- 400,000 a year are needed, two for each fuse holder.
- The part clamps a fuse blade and a cable lug, and stays fixed in a base of glass-filled nylon.
- Datum: the plane on which the blade rests. The nylon deck is 2.5 mm below it and the mounting panel 12 mm below.
- Stack above the datum: blade 0.8 mm (hole 5.5 mm, 12 mm wide), lug 3 mm, flat washer 1 mm, spring washer 1.2 mm, M5 nut 4 mm. A cover's ceiling is at 11.4 mm.
- Below the deck, a 7.8 mm screw counterbore has its axis 9.3 mm from this part's axis. Nylon must remain between them.
- The part is live at 58 V and needs 1.5 mm of air to the panel.
- Loads: 5 N m on the nut, about 5 kN of clamp force, 100 N of sideways cable pull.
- Damp lockers, vibration, and heat from the fuse.

Nylon creeps when warm, so the 5 kN must close through metal alone. A 10 mm flange, 2.5 mm thick, stands on the deck and carries the blade. Its flat ring has about 52 mm², which gives 97 MPa.

Below the deck the part is shaped to be moulded in. An 8 mm hexagon 3 mm high and a 1 mm knurled band take the torque, and an 8 mm groove takes push and pull. The band is 9.2 mm across, which leaves about 0.85 mm of nylon beside the counterbore. The head ends 7.5 mm below the seat, 4.5 mm above the panel.

The shank is 11 mm long: 10 mm for the stack and 1 mm to spare, still 0.4 mm under the ceiling.

Cold heading suits 400,000 a year. Groove, knurl and thread are rolled afterwards, and the thread starts 0.8 mm above the seat. The steel is hardened to class 8.8 and zinc plated against damp.

The part in FreeCAD (millimetres):

```python
"""Stud. Z = 0 is the underside of the head; the plane on which the blade rests, the brief's datum, is at z = 7.5."""

import math

import FreeCAD as App
import Part
from FreeCAD import Vector

PLAY = 0.1
BASE_H = 9.5
THREAD = 5
PITCH = 0.8
THREAD_L = 11
HEAD_Z, HEAD_AF, DIMPLE_D, DIMPLE = 4.5, 8, 6, 0.3
HEAD_H, KNURL_D, KNURL_H, GROOVE_D = 3, 9.2, 1, 8  # moulded in: hexagon and knurl take the torque, the groove a push or pull
SEAT_D = 10  # a flange on the deck carries the fuse's blade, so the clamp closes through metal
SEAT_H = 2.5
FLANGE_Z, SEAT_Z, BLANK_D = BASE_H - HEAD_Z, BASE_H + SEAT_H - HEAD_Z, THREAD - 0.65 * PITCH  # two heights on the stud, and the diameter of its blank
BREAK = 0.4


def stud_outline(neck):
    """Half section from the head's dimple to the root of the shank. The neck is rolled down to the groove."""
    knurl, seat, shank = KNURL_D / 2, SEAT_D / 2, BLANK_D / 2
    return [(0, DIMPLE), (DIMPLE_D / 2, DIMPLE), (DIMPLE_D / 2 + DIMPLE, 0), (HEAD_AF / 2, 0), (knurl, BREAK),
            (knurl, HEAD_H + KNURL_H), (neck / 2, HEAD_H + KNURL_H), (neck / 2, FLANGE_Z), (seat, FLANGE_Z),
            (seat, SEAT_Z - 2 * PLAY), (seat - PLAY, SEAT_Z), (shank + 2 * PLAY, SEAT_Z), (shank, SEAT_Z + 2 * PLAY)]


start, tip = SEAT_Z + PITCH, SEAT_Z + THREAD_L
outline = stud_outline(GROOVE_D) + [(BLANK_D / 2, start), (THREAD / 2, start + 2 * PLAY), (THREAD / 2, tip - BREAK),
                                    (THREAD / 2 - BREAK, tip), (0, tip)]
points = [Vector(x, 0, z) for x, z in outline]
profile = Part.Face(Part.makePolygon(points + points[:1]))
stud = profile.revolve(Vector(0, 0, 0), Vector(0, 0, 1), 360)
stud = stud.rotated(Vector(0, 0, 0), Vector(0, 0, 1), 30)  # the seam lies on a flat of the hexagon, not on a corner

corner = HEAD_AF / 2 / math.cos(math.radians(30))
corners = [Vector(corner * math.cos(math.radians(60 * i)), corner * math.sin(math.radians(60 * i)), 0) for i in range(6)]
hexagon = Part.Face(Part.makePolygon(corners + corners[:1])).extrude(Vector(0, 0, HEAD_H))
stud = stud.cut(Part.makeCylinder(SEAT_D / 2, HEAD_H).cut(hexagon))

result = stud.removeSplitter()
Part.show(result)
```
